- Job: fixed ring of the output bearing in a small robot-joint reducer; 12,000 a year.
- Datum: z along the axis from the housing floor; angles about it.
- Behind it: a gear's brim, 70 mm across, ending at z 2.4, with a 54 × 1 O-ring between. Two M3 screws at 0° and 180° on a 64 mm circle reach 3.6 mm past the brim.
- Housing: 70 H7 bore; eight M3 bolts pass right through on the same circle, from 22.5°.
- Inside: a one-piece ring, 49 mm across, and 44 crossed rollers, 3.5 × 3.4, on a 50 mm circle at z 8.1. They go in after the rings are nested, through an opening at −45° that a 5.495 mm round plug closes. A 2 × 10 spring pin on a 65.5 mm circle crosses the plug.
- Front: 49 × 58 × 5 lip seal. A turning flange starts at z 17.5.
- Load: 380 N on the worst roller, in grease.

The rollers need a hard, stiff track, and since they enter through an opening, the ring can be in one piece. I make it from 100Cr6, forged as a ring, turned, then induction hardened and ground at the raceway.

The track is a right-angled V, so each flank takes every second roller. A 1 mm relief at the apex lets the grinding wheel run out. That leaves about 2.1 mm of flank in contact, and 380 N gives some 1,900 MPa, under the 4,000 a hardened track stands.

The radial loading hole is 5.5 mm, since a crossed roller measures 4.7 corner to corner. It lies midway between two bolt holes.

The ring runs from z 2.4 to 16.5, 1 mm short of the turning flange. The seal's seat is 58 mm and 5 deep, with a 0.3 mm lead-in. The brim's O-ring gets a face groove 0.75 deep, which squeezes its 1 mm cord by a quarter.

CAD program (FreeCAD, mm):

```python
"""Outer ring."""

import math

import FreeCAD as App
import Part
from FreeCAD import Vector

BRIM_T = 2.4
OUTER_W = 14.1
OUTER_FRONT = BRIM_T + OUTER_W
EDGE = 0.3  # edge break and lead-in
OUTER_D = 70.0
OUTER_EDGE = 0.5
HOUSING_PCD = 64.0
HOUSING_HOLES = 8
BOLT_HOLE = 3.5
HOUSING_SINK = 3.9
REAR_SCREWS = 2
SCREW_D = 3.0
SCREW_PITCH = 0.5
THREAD_DEPTH, TAP_DRILL_DEPTH, THREAD_SINK = 5.0, 6.0, 3.2
TAP_DRILL = SCREW_D - SCREW_PITCH
DRILL_POINT = 140
ROLLER_PCD = 50.0
ROLLER_D = 3.5
ROLLER_PRELOAD = 0.002  # opposite flanks stand this much closer than a roller is thick
RACEWAY_Z = BRIM_T + 5.7
VEE = (ROLLER_D - ROLLER_PRELOAD) / math.sqrt(2)  # from the pitch circle to the apex of each V-groove
RELIEF_W = 1.0  # run-out for the grinding wheel at each apex
OUTER_BORE = 51.0
PLUG_D = 5.5
PLUG_SINK = 6.1
PLUG_ANGLE = -45.0  # from the brim's retaining screw at 0°
PIN_D, PIN_PCD, PIN_SINK = 2.0, 65.5, 2.4
SEAL_BORE, SEAL_D, SEAL_W = 49.0, 58.0, 5.0
SEAT_R = 0.5  # corner of the seal's seat
BRIM_ORING = 54.0
BRIM_GROOVE_W, BRIM_GROOVE_DEPTH = 1.4, 0.75

Z_AXIS = Vector(0, 0, 1)


def turned(*points):
    """A solid of revolution about Z, from the (radius, height) corners of its half section."""
    corners = [Vector(r, 0, z) for r, z in points]
    face = Part.Face(Part.makePolygon(corners + corners[:1]))
    return face.revolve(Vector(0, 0, 0), Z_AXIS, 360)


def polar(shape, pcd, count, start=0.0):
    """Copies of a shape, evenly spaced on a pitch circle."""
    moved = shape.translated(Vector(pcd / 2, 0, 0))
    return [moved.rotated(Vector(0, 0, 0), Z_AXIS, start + i * 360 / count) for i in range(count)]


def ring_section():
    """The half section of the ring, with the seal's seat, the O-ring groove and the raceway."""
    bore, outer, seat = OUTER_BORE / 2, OUTER_D / 2, SEAL_D / 2
    seat_z = OUTER_FRONT - SEAL_W
    pitch = ROLLER_PCD / 2
    vee_z = VEE - (bore - pitch)  # half the width of the V-groove at the bore
    relief_r = pitch + VEE - RELIEF_W / 2  # where the flanks meet the relief
    groove = BRIM_ORING / 2
    points = [
        (seat - SEAT_R, seat_z),
        (bore, seat_z),
        # V-groove of the crossed roller bearing, with its relief
        (bore, RACEWAY_Z + vee_z),
        (relief_r, RACEWAY_Z + RELIEF_W / 2),
        (pitch + VEE, RACEWAY_Z + RELIEF_W / 2),
        (pitch + VEE, RACEWAY_Z - RELIEF_W / 2),
        (relief_r, RACEWAY_Z - RELIEF_W / 2),
        (bore, RACEWAY_Z - vee_z),
        # Rear face, with the O-ring groove
        (bore, BRIM_T + EDGE),
        (bore + EDGE, BRIM_T),
        (groove, BRIM_T),
        (groove, BRIM_T + BRIM_GROOVE_DEPTH),
        (groove + BRIM_GROOVE_W, BRIM_T + BRIM_GROOVE_DEPTH),
        (groove + BRIM_GROOVE_W, BRIM_T),
        (outer - EDGE, BRIM_T),
        (outer, BRIM_T + EDGE),
        # Front face and the seal's seat
        (outer, OUTER_FRONT - OUTER_EDGE),
        (outer - OUTER_EDGE, OUTER_FRONT),
        (seat + EDGE, OUTER_FRONT),
        (seat, OUTER_FRONT - EDGE),
        (seat, seat_z + SEAT_R),
    ]
    corners = [Vector(r, 0, z) for r, z in points]
    mid = SEAT_R * (1 - math.sqrt(0.5))
    arc = Part.Arc(corners[-1], Vector(seat - mid, 0, seat_z + mid), corners[0])
    return Part.Face(Part.Wire(Part.makePolygon(corners).Edges + [arc.toShape()]))


def point_length(d):
    return d / 2 / math.tan(math.radians(DRILL_POINT / 2))


def tapped_hole():
    """The room of a blind M3 hole, from z = 0 down."""
    return turned((0, 0), (0, -TAP_DRILL_DEPTH - point_length(TAP_DRILL)), (TAP_DRILL / 2, -TAP_DRILL_DEPTH),
                  (TAP_DRILL / 2, -THREAD_DEPTH), (SCREW_D / 2, -THREAD_DEPTH),
                  (SCREW_D / 2, (SCREW_D - THREAD_SINK) / 2), (THREAD_SINK / 2, 0))


TAPPED_HOLE = tapped_hole()

ring = ring_section().revolve(Vector(0, 0, 0), Z_AXIS, 360)

# Mounting holes
sink = (HOUSING_SINK - BOLT_HOLE) / 2
mounting_hole = turned((0, BRIM_T), (HOUSING_SINK / 2, BRIM_T), (BOLT_HOLE / 2, BRIM_T + sink),
                       (BOLT_HOLE / 2, OUTER_FRONT - sink), (HOUSING_SINK / 2, OUTER_FRONT), (0, OUTER_FRONT))
ring = ring.cut(polar(mounting_hole, HOUSING_PCD, HOUSING_HOLES, 180 / HOUSING_HOLES))

# Threads for the brim's retaining screws
rear_thread = TAPPED_HOLE.rotated(Vector(0, 0, 0), Vector(1, 0, 0), 180).translated(Vector(0, 0, BRIM_T))
ring = ring.cut(polar(rear_thread, HOUSING_PCD, REAR_SCREWS))

# Loading hole for the rollers, and the hole for the plug's pin
loading_hole = turned((0, SEAL_BORE / 2), (PLUG_D / 2, SEAL_BORE / 2),
                      (PLUG_D / 2, (OUTER_D - PLUG_SINK + PLUG_D) / 2), (PLUG_SINK / 2, OUTER_D / 2),
                      (PLUG_SINK / 2, OUTER_D / 2 + 1), (0, OUTER_D / 2 + 1))
angle = math.radians(PLUG_ANGLE)
outward = Vector(math.cos(angle), math.sin(angle), 0)
loading_hole.Placement = App.Placement(Vector(0, 0, RACEWAY_Z), App.Rotation(Z_AXIS, outward))
ring = ring.cut(loading_hole)

pin_hole = turned((0, BRIM_T), (PIN_D / 2, BRIM_T), (PIN_D / 2, OUTER_FRONT - (PIN_SINK - PIN_D) / 2),
                  (PIN_SINK / 2, OUTER_FRONT), (0, OUTER_FRONT))
ring = ring.cut(polar(pin_hole, PIN_PCD, 1, PLUG_ANGLE))

result = ring
Part.show(result)
```
